In each joint of a robot arm, three wires drop through a 12 mm hole in the middle of a circuit board 1.6 mm thick and run down a hollow shaft, which twists them by up to a full turn each way. Something must hold them at the hole, so that the twist doesn't reach their plugs above the board. The wires lie in a row 2.4 mm apart, two of them 1.8 or 2.2 mm thick and one at the end of the row 2.4 mm, and already have plugs on both ends when they are threaded; the shaft turns 2 mm below the board, and with six to an arm we need 6,000 a year.

The plugs are already on, so the wires must enter from the side. A soft plug with a slot does that, and silicone moulds it in one piece and bends enough to snap in.

The slot is 1.4 mm wide, narrower than the thinnest wire, so the rubber grips all three once the board's hole closes round it. It runs from the rim to 3.8 mm past the centre, which takes the whole row: the thick wire's far side lies at 2.4 + 1.2 = 3.6 mm.

The neck is 12.2 mm across, a light squeeze in the 12 mm hole. Above the board, a head 14.5 mm wide and 2 mm high stops it from falling through. Below, a chamfered barb of 13.4 mm holds it against a pull. The barb is only 1.2 mm high, which leaves 0.8 mm to the turning shaft.

CAD program (CadQuery, mm):

```python
"""Cable grommet. Its slot, narrower than any wire, takes the threaded harness from the side."""

import cadquery as cq

LEAD_IN = 0.5
BOARD_THICK = 1.6
GROMMET_HOLE, GROMMET_D, GROMMET_SLOT, GROMMET_HEAD, GROMMET_REACH = 12, 14.5, 1.4, 2, 3.8

neck, barb = GROMMET_HOLE + 0.2, GROMMET_HOLE + 1.4
grommet = (
    cq.Workplane("XY", origin=(0, 0, -1.2))
    .circle(barb / 2)
    .extrude(1.2)
    .faces("<Z")
    .edges()
    .chamfer(0.7)
    .faces(">Z")
    .workplane()
    .circle(neck / 2)
    .extrude(BOARD_THICK)
    .faces(">Z")
    .workplane()
    .circle(GROMMET_D / 2)
    .extrude(GROMMET_HEAD)
    .faces(">Z")
    .edges()
    .chamfer(LEAD_IN)
)
slot = (
    cq.Workplane("XY")
    .box(GROMMET_SLOT, GROMMET_D, 10, centered=(True, False, True))
    .translate((0, -GROMMET_REACH, 0))
)

result = grommet.cut(slot)
```
